Design the cover that marks a battery's positive post and keeps dropped tools off it. The post is 19.5 mm at its foot, tapers 1:9 on diameter and is 17 high. It stands on a round collar, 23.5 mm across and 5 high, which rises from a wide flange. An arm 19 mm wide, level with the collar's top, runs out to one side, where a stud boss begins 24 mm from the post's axis. The owner pushes the piece on and takes it off by hand, without looking for its right angle too carefully. It must stay put in a pitching boat; 500,000 a year.

It has to stretch and let go again, which suits LDPE, moulded 0.8 mm thin round the post. The LDPE is coloured red, which marks the post as positive. The inside follows the post's taper but is 0.3 mm smaller across, a stretch of about 1.5%, so it grips without a catch. Its ceiling clears the post's top by 0.3 mm, so the taper seats first.

A skirt 26 mm across drops over the collar to the flange. On the arm's side the skirt is cut away, 0.1 mm above the arm. The notch has 45° flanks: they steer the cap round as it goes on, and when it is twisted they ride up on the arm and lift it. The skirt ends 11 mm short of the stud boss.

The model, in FreeCAD:

```python
"""Post cap, as it sits on the post. Heights are from the underside of the flange, which is 2.5 thick; the post's axis is z and the arm runs toward +x."""

import math

import FreeCAD as App
import Part
from FreeCAD import Vector

POS_POST = 19.5
POST_H = 17
POST_TAPER = 1 / 9
FLANGE_H = 2.5
COLLAR_H = 7.5
POST_TOP = COLLAR_H + POST_H
CAP_WALL, CAP_GRIP = 0.8, 0.3  # the cap is 0.3 narrower, to stretch over a standard post
CAP_SKIRT_D, CAP_TOP = 26, 26


def cap_notch():  # clears the terminal's arm; its sloping sides steer the cap on, and cam it off when it is twisted
    top, start = COLLAR_H + 0.1, 7.4
    points = [Vector(x, -CAP_SKIRT_D, z) for x, z in (
        (start - top + FLANGE_H, FLANGE_H), (CAP_SKIRT_D, FLANGE_H), (CAP_SKIRT_D, top), (start, top))]
    return Part.Face(Part.makePolygon(points + points[:1])).extrude(Vector(0, 2 * CAP_SKIRT_D, 0))


def rounded_face(corners):  # corners are (x, z, radius); radius 0 is sharp
    points = [Vector(x, 0, z) for x, z, radius in corners]
    starts, ends, arcs = [], [], []
    for i, (x, z, radius) in enumerate(corners):
        p = points[i]
        if not radius:
            starts.append(p)
            ends.append(p)
            arcs.append(None)
            continue
        a = (points[i - 1] - p).normalize()
        b = (points[(i + 1) % len(points)] - p).normalize()
        half = a.getAngle(b) / 2
        setback = radius / math.tan(half)
        start, end = p + a * setback, p + b * setback
        middle = p + (a + b).normalize() * (radius / math.sin(half) - radius)
        starts.append(start)
        ends.append(end)
        arcs.append(Part.Arc(start, middle, end).toShape())
    edges = []
    for i, arc in enumerate(arcs):
        if arc:
            edges.append(arc)
        edges.append(Part.LineSegment(ends[i], starts[(i + 1) % len(starts)]).toShape())
    return Part.Face(Part.Wire(edges))


foot = (POS_POST - CAP_GRIP) / 2
top = foot - POST_H * POST_TAPER / 2
skirt, shoulder = CAP_SKIRT_D / 2, COLLAR_H + 1.2
section = rounded_face([
    (0, POST_TOP + 0.3, 0),
    (top, POST_TOP + 0.3, 1.2),
    (foot, COLLAR_H + 0.2, 1),
    (skirt - CAP_WALL - 0.1, COLLAR_H + 0.2, 0),
    (skirt - CAP_WALL, FLANGE_H, 0),
    (skirt, FLANGE_H, 0),
    (skirt - 0.1, shoulder, 0.7),
    (foot + CAP_WALL, shoulder, 0.6),
    (top + CAP_WALL, CAP_TOP, 2.5),
    (0, CAP_TOP, 0),
])
cap = section.revolve(Vector(0, 0, 0), Vector(0, 0, 1), 360)
cap = cap.cut(cap_notch())

result = cap
Part.show(result)
```
